Requirements for the piece that a tile is laid against on a rolling saw table. Datum: table surface, line of cut, and the table's front face.

1. It squares the tile to the cut and shows distances from the cut to either side.
2. The front face is upright aluminium, from 142 mm left to 133 mm right of the cut. It has M8 threads 37 and 110 mm to each side, 21 mm below the surface. The table top itself is wider: 201 mm left, 169 mm right.
3. At the end of the stroke the blade passes through the piece. The blade is 2.2 mm thick and reaches 6.5 mm below the surface.
4. The table rolls over fixed frame plates whose tops are 29 mm below the surface. They lie 162 to 210 mm left and 148 to 176 mm right of the cut.
5. Tiles are up to 12 mm thick; a hand pushes with 200 N.
6. Constantly wet. 3,000 a year.

An angle of 3 mm aluminium 5052 gives an upright to push against and a flat top for a scale. It is laser-cut, bent once and anodised against the water.

It is 375 mm long and stands 12 mm above the table, as high as the thickest tile. The upright goes down to 39 mm below the surface, but only between 142 mm left and 128 mm right. Beyond that it ends 6 mm below the surface; at full depth it would hit the frame plates, whose tops are 29 mm down.

An 8 mm slot lets the blade through. It stops 23 mm below the surface, so 16 mm of metal still joins the halves. Four upright slots, 16 x 9 mm, take the M8 bolts and let the fence be lowered.

The scale is engraved every 5 mm, starting 10 mm from the cut, with longer marks at each 10. The blade slot parts the halves down past the bolts, so one half may take the whole push. Pushed with 200 N along its top, the shorter half sees about 42 MPa at the bolt slots; 5052-H32 yields at about 160 MPa.

CAD program (CadQuery, mm):

```python
"""Fence."""

import cadquery as cq

TABLE_NEAR = -201
TABLE_FAR = 169
GROOVE_W = 7
SKIRT_NOTCH = -142
FENCE_T, FENCE_TOP, FENCE_W, FENCE_BOLT_YS, TICK_PITCH, TABLE_BOLT_Z = 3, 12, 17, (-110, -37, 37, 110), 5, -21


def notch(y0, y1, z0, z1, r):
    """A cutter through the fence along x, with rounded corners."""
    return (
        cq.Workplane("YZ")
        .center((y0 + y1) / 2, (z0 + z1) / 2)
        .rect(y1 - y0, z1 - z0)
        .extrude(FENCE_W)
        .edges("|X")
        .fillet(r)
    )


TICKS = [(y, 8 if y % (2 * TICK_PITCH) == 0 else 5) for y in range(-195, TABLE_FAR + 5, TICK_PITCH) if abs(y) > TICK_PITCH]  # place, length

near, far, bottom = TABLE_NEAR + 3, TABLE_FAR + 8, -39

# bent strip, with radius FENCE_T inside the bend and 2 * FENCE_T outside
fence = (
    cq.Workplane("XZ", origin=(0, near, 0))
    .moveTo(0, bottom)
    .lineTo(0, FENCE_TOP - 2 * FENCE_T)
    .tangentArcPoint((2 * FENCE_T, FENCE_TOP), relative=False)
    .lineTo(FENCE_W, FENCE_TOP)
    .lineTo(FENCE_W, FENCE_TOP - FENCE_T)
    .lineTo(2 * FENCE_T, FENCE_TOP - FENCE_T)
    .tangentArcPoint((FENCE_T, FENCE_TOP - 2 * FENCE_T), relative=False)
    .lineTo(FENCE_T, bottom)
    .close()
    .extrude(-(far - near))
)

# skirt notches at both ends
fence = fence.cut(notch(near - 9, SKIRT_NOTCH, bottom - 9, -6, 3))
fence = fence.cut(notch(128, far + 9, bottom - 9, -6, 3))

# bolt slots and the gap at the groove
bolt_slots = (
    cq.Workplane("YZ")
    .pushPoints([(y, TABLE_BOLT_Z + 3) for y in FENCE_BOLT_YS])
    .slot2D(16, 9, 90)
    .extrude(FENCE_W)
)
groove_slot = cq.Workplane("YZ").slot2D(46, GROOVE_W + 1, 90).extrude(FENCE_W)
fence = fence.cut(bolt_slots).cut(groove_slot)

# scale ticks
for length in (5, 8):
    ticks = (
        cq.Workplane("XY", origin=(2 * FENCE_T + 0.5 + length / 2, 0, FENCE_TOP))
        .pushPoints([(0, y) for y, tick_length in TICKS if tick_length == length])
        .rect(length, 0.3)
        .extrude(-0.3)
    )
    fence = fence.cut(ticks)

result = fence
```
